Two pin ends show in a shallow recess on the right side of a wheelchair's cast arm, and this cover hides them and keeps dirt out. From the lower pin's axis on the recess floor, with x forward and z up, the other pin is at (52, 23) and two holes, 5 mm wide, go through the 6 mm thick floor at (20, 15) and (43, 43); the floor is flat to 10.9 mm below the first pin, 19 mm behind it and about 70 mm ahead of it, a 5 mm step bounds it above along a line from (20, 87) to (70, 55), and a pivot boss of 20 mm radius stands at (-15, 63). Another casting swings past 7 mm above the floor. The cover carries no load, lives outdoors and is needed 1,500 times a year.

With only 7 mm before the moving casting, the cover must be low and have no screw heads. I mould a shallow shell in ASA and glue its rim to the recess floor.

The shell is 5 mm high, with a 2.5 mm skin and a 3 mm gluing rim. Three ribs on its face add 0.6 mm, so 1.4 mm of running room remains. The outer edge is bevelled over its last 3 mm of height.

Two pegs place the cover while the glue sets. They reach 4.5 mm into the 5 mm holes, within the floor's 6 mm, and taper from about 4.9 to 4.7 mm, so they enter easily and leave the mould. They are hollow, which keeps thick plastic from sinking the visible face. Everything draws in one direction, and the tool needs no slides.

The model, in build123d:

```python
"""Nose cover right. x forward, y to the left, z up, from the wheelchair's origin: the lower pin's axis meets the recess floor at (420, -103, 119), and the cover faces -y."""

import math
from functools import cache
from build123d import *

WALL = 2.5  # mouldings
Y = Vector(0, 1, 0)
Z = Vector(0, 0, 1)


def xz(place, y=0):
    return Vector(place[0], y, place[1])


def side(w):
    """The sketch plane (x, z) at w to the right; it faces outward."""
    return Plane.XZ.offset(w)


def corners(points, inset=0):
    """For each corner (x, y, radius) of an outline drawn inward by inset: where its round starts, its middle and its end."""
    ps = [Vector(p[0], p[1]) for p in points]
    hand = math.copysign(1, sum(a.cross(b).Z for a, b in zip(ps, ps[1:] + ps[:1])))
    rows = []
    for k, p in enumerate(ps):
        u, v = (p - ps[k - 1]).normalized(), (ps[(k + 1) % len(ps)] - p).normalized()
        turn = math.atan2(u.cross(v).Z, u.dot(v))
        r = points[k][2] if len(points[k]) > 2 else 0
        r = r and max(r - inset * hand * math.copysign(1, turn), 0.5)
        rows.append((p + Z.cross(u + v) * (hand * inset / (1 + u.dot(v))), u, v, abs(turn), r * math.tan(abs(turn) / 2)))
    room = [min(1, ((b[0] - a[0]).length - 0.2) / max(a[4] + b[4], 1e-9)) for a, b in zip(rows, rows[1:] + rows[:1])]
    out = []
    for k, (p, u, v, turn, cut) in enumerate(rows):
        cut *= min(room[k - 1], room[k])
        out.append((p - u * cut, p + (v - u).normalized() * (cut * math.tan(turn / 4)), p + v * cut) if cut > 1e-6 else (p, None, p))
    return out


def outline(points, inset=0):
    """A sketch of straight lines and rounded corners."""
    rounds, edges = corners(points, inset), []
    for (a, middle, b), following in zip(rounds, rounds[1:] + rounds[:1]):
        edges += [Edge.make_three_point_arc(a, middle, b)] if middle is not None else []
        edges.append(Edge.make_line(b, following[0]))
    face = Face(Wire(edges))
    return face if face.normal_at().Z > 0 else -face


def slot(a, b, d):
    """A straight slot from a to b."""
    a, b = Vector(*a), Vector(*b)
    u = (b - a).normalized() * (d / 2)
    n = Z.cross(u)
    return Face(Wire([Edge.make_line(a - n, b - n), Edge.make_three_point_arc(b - n, b + u, b + n), Edge.make_line(b + n, a + n), Edge.make_three_point_arc(a + n, a - u, a - n)]))


def sketch(shape):
    return shape if isinstance(shape, (Face, Compound)) else outline(shape)


def pad(plane, shape, start, end, mode=Mode.ADD):
    """Extrudes a sketch (or several) from start to end along the plane's normal."""
    shapes = shape if isinstance(shape[0] if isinstance(shape, list) else None, (Face, Compound, list)) else [shape]
    return extrude([plane.offset(start) * sketch(s) for s in shapes], amount=end - start, dir=plane.z_dir, mode=mode)


def tapered(plane, points, levels, inset=0):
    """An outline lofted through levels (height, how far drawn in): walls with draft and bevelled edges."""
    return Solid.make_loft([(plane.offset(h) * outline(points, inset + i)).outer_wire() for h, i in levels], ruled=True)


def spun(profile):
    return Solid.revolve(Plane.XZ * sketch(profile), 360, Axis.Z)


ARM_RECESS = 103
ARM_OUT = 108
NOSE_PEGS = [(440, 134), (463, 162)]
NOSE_COVER = [(402, 109, 4), (402, 126, 4), (462, 182, 8), (488, 168, 6), (488, 117, 5), (470, 109, 10)]
NOSE_RIBS = [slot((448 - 9 * k, 154 - 11 * k), (476, 154 - 11 * k), 3) for k in range(3)]


@cache
def make_nose_cover_right():
    with BuildPart() as p:
        add(tapered(side(0), NOSE_COVER, [(ARM_RECESS, 0), (105, 0), (ARM_OUT, 3)]))
        add(tapered(side(0), NOSE_COVER, [(ARM_RECESS, 3), (ARM_OUT - WALL, 4.5)]), mode=Mode.SUBTRACT)
        pad(side(0), NOSE_RIBS, ARM_OUT, ARM_OUT + 0.6)
        add([Plane(xz(c, 4.5 - ARM_RECESS), z_dir=-Y) * spun([(1.1, 0), (2.36, 0), (2.47, 7), (1, 7)]) for c in NOSE_PEGS])
    return p.part


result = make_nose_cover_right()
```
